Twelve coils, each round its own tooth, drive an eight-pole servo motor, so 120,000 are wound a year. Taken from the tooth's middle line and the motor's axis, the tooth is 6 mm wide and 33.6 mm long, twists 15° about the axis over that length, has 0.2 mm of insulation on each flank and 3.45 mm high saddles at its ends, and leaves room for wire from radius 23.9 to 33.5; a needle 2.1 mm wide must still pass between finished neighbours. Both wire ends go through 1.5 mm holes in a board whose far face lies 9.3 mm beyond the stack, four coils in series carry 12 A rms, and at full speed each turn gives about 0.41 V peak, where a phase has some 27 V to work with.

Voltage fixes the turns. Four coils of 12 turns give 4 x 12 x 0.41 = 20 V, which leaves about 7 V to drive the current; 16 turns would use up nearly all of it.

The wire is enamelled copper of 1.2 mm, with 1.13 mm² of metal, so 12 A is 10.6 A/mm². That is high and relies on the heat going into the core. Thicker wire would close the needle's way.

Seven turns run inward along the tooth at 1.27 mm pitch, and five more run back outward over them. The second layer keeps toward the wide end of the slot and leaves the narrow end free for the needle. As the winding goes in and comes back, both ends finish at the outer side, at the same end of the stack. They rise straight through the board and stand 0.5 mm proud for soldering.

CAD program (CadQuery, mm):

```python
"""Stator coil."""

from math import cos, radians, sin, tan
import cadquery as cq

core_draft = 3
skew = 15
sheets, sheet_t = 96, 0.35
stack = sheets * sheet_t
former_h = 7.7
wire_d, row_pitch, layer_pitch, wire_bend = 1.2, 1.27, 1.3, 1.8
layer_turns = (7, 5)  # the second layer keeps to the wide end of the slot, and leaves a way for the winder's needle, 2.1 wide
row_r = [32.25 - row_pitch * k for k in range(layer_turns[0])]
layer_w = (3.95, 3.95 + layer_pitch)
knee_h, knee_angle, step_up = (1.5, 1.7), 42, 0.9  # where each layer bends over to its crown; the step to the second layer rides higher
lead_knee, lead_out = 5, 0.5
board_t = 1.6


def polar(r, angle):
    return r * cos(radians(angle)), r * sin(radians(angle))


def lean(height, angle=core_draft):
    """How far a drafted wall moves over its height."""
    return height * tan(radians(angle))


def slot_run(row, layer, side, way):
    """A straight run of wire through a skewed slot, toward the rear (way 1) or the front (-1): where it leaves the stack, and its heading."""
    x, y = row_r[row], side * layer_w[layer]

    def mouth(k):
        c, s = polar(1, k * skew / 2)
        return cq.Vector(x * c - y * s, x * s + y * c, k * stack / 2)

    start, end = mouth(-way), mouth(way)
    return end, (end - start).normalized()


def coil_path():
    """The wire as (point, heading) at each end of its straights and arcs: seven turns inward, then five outward over them."""
    runs = [(row, 0, side, side) for row in range(layer_turns[0]) for side in (-1, 1)]
    runs += [(row - (side > 0), 1, side, side) for row in range(layer_turns[1], 0, -1) for side in (-1, 1)]
    rise = cq.Vector(0, 0, 1)

    def corner(run, way, height):
        spot, heading = slot_run(*run[:3], way)
        return spot + heading * (height / abs(heading.z)), heading

    def knee(spot, before, after, radius=wire_bend):
        reach = radius * tan(before.getAngle(after) / 2)
        return [(spot - before * reach, before), (spot + after * reach, after)]

    def tip(spot):
        return cq.Vector(spot.x, spot.y, stack / 2 + former_h + board_t + lead_out)

    spot, heading = corner(runs[0], 1, lead_knee)
    path = [(tip(spot), -rise), *knee(spot, -rise, -heading)]
    for run, following in zip(runs, runs[1:]):
        # A knee just beyond the stack, then one arc over the saddle into the next slot
        layer = following[1]
        spot, heading = corner(run, run[3], knee_h[layer] + step_up * (layer - run[1]))
        far, outward = corner(following, run[3], 0)
        across = (far - spot - outward * (far - spot).dot(outward)).normalized()
        along, over = polar(1, knee_angle)
        path += knee(spot, heading, outward * along + across * over, wire_bend + layer_pitch * run[1])
        span = (far - path[-1][0]).dot(across)
        path.append((path[-1][0] + across * span - outward * lean(span, knee_angle / 2), -outward))
    spot, heading = corner(runs[-1], 1, lead_knee)
    return [*path, *knee(spot, heading, rise), (tip(spot), rise)]


path = coil_path()
wire = cq.Wire.assembleEdges(
    [
        cq.Edge.makeLine(a, b) if heading == following else cq.Edge.makeTangentArc(a, heading, b)
        for (a, heading), (b, following) in zip(path, path[1:])
    ]
)

result = (
    cq.Workplane(cq.Plane(path[0][0], cq.Vector(1, 0, 0), path[0][1]))
    .circle(wire_d / 2)
    .sweep(wire)
)
```
